Every digit of a prosthetic hand has an outer joint, and this part is its moving half: 1,000 a year. From the joint's axis, z runs to the fingertip and y to the digit's back. It turns about 70° on a 3 mm pin between nylon cheeks 8.4 mm apart. A link with a tongue 1.3 mm thick drives it through a 2.5 mm dowel at y 3.5, z −5.5. A printed fingertip is glued to it from z 5.8 on; the smallest is 9 mm wide there and spans y −1.8 to 5. Knocks reach 25 N backward and 29 N sideways, 30 mm from the axis.

The fingertip leaves little room: after its own walls, a tang about 5 mm wide and 3.4 mm deep. At its root 25 N backward gives 605 N mm and 63 MPa, and 29 N sideways about 50 MPa. Nylon of that size would yield, so the head is 6061, well inside its strength. The tang is 9.2 mm long for the glue, with 1.65 mm radii at its root.

The body is 8 mm wide, leaving 0.2 mm to each cheek, so the cheeks steady it sideways. A slit 1.5 mm wide takes the link's tongue in the middle, and the dowel is pressed in on both sides of it, loaded in double shear. The pivot bore is 3.1 mm, to run on its pin.

One head serves all five digits, which makes 1,000 alike a year and a milling fixture worth having. The outline is cut with the head lying on its side, slit and tang from the same zero; then it is turned over and faced.

The part in CadQuery (millimetres):

```python
"""Joint head."""

import math
import cadquery as cq

RUN = 0.1  # a reamed bearing over its pin
METAL_PRESS = 0.02
CRANK = (3.5, -5.5)  # the link's pin in the joint head, from the middle pivot
MIDDLE_PIN = (3, 13.6)
CRANK_PIN = (2.5, 8)
HEAD_WIDTH, HEAD_RADIUS, HEAD_SLIT, SLIT_END, LOBE_RADIUS = 8, 4.4, 1.5, 2, 2.3
SHOULDER, TANG = 5.8, (5, -0.2, 3.2, 15)  # tang: width, from y, to y, to z
TANG_FILLET = 1.65


def polar(radius, angle, about=(0, 0)):
    a = math.radians(angle)
    return about[0] + radius * math.cos(a), about[1] + radius * math.sin(a)


def head_outline():
    _, front, back, end = TANG
    r = TANG_FILLET
    chin, lobe_in, lobe_out = polar(HEAD_RADIUS, 231), polar(LOBE_RADIUS, 231, CRANK), polar(LOBE_RADIUS, 0, CRANK)
    return (
        cq.Workplane("YZ")
        .moveTo(*polar(HEAD_RADIUS, 165))
        .threePointArc(polar(HEAD_RADIUS, 200), chin)
        .lineTo(*lobe_in)
        .threePointArc(polar(LOBE_RADIUS, 300, CRANK), lobe_out)
        .lineTo(5.8, SHOULDER)
        .lineTo(back + r, SHOULDER)
        .tangentArcPoint((back, SHOULDER + r), relative=False)
        .lineTo(back, end - r)
        .tangentArcPoint((back - r, end), relative=False)
        .lineTo(front + r, end)
        .tangentArcPoint((front, end - r), relative=False)
        .lineTo(front, SHOULDER + r)
        .tangentArcPoint((front - r, SHOULDER), relative=False)
        .lineTo(-2.6, SHOULDER)
        .close()
    )


head = (
    head_outline()
    .moveTo(0, 0)
    .circle((MIDDLE_PIN[0] + RUN) / 2)
    .moveTo(*CRANK)
    .circle((CRANK_PIN[0] - METAL_PRESS) / 2)
    .extrude(HEAD_WIDTH / 2, both=True)
)
head = head.cut(cq.Workplane("XY").box(HEAD_SLIT, 30, 20).translate((0, 0, SLIT_END - 10)))
for side in (-1, 1):
    head = head.cut(
        cq.Workplane("XY")
        .box(HEAD_WIDTH, 30, 20, centered=(True, True, False))
        .translate((side * (TANG[0] + HEAD_WIDTH) / 2, 0, SHOULDER))
    )

result = head
```
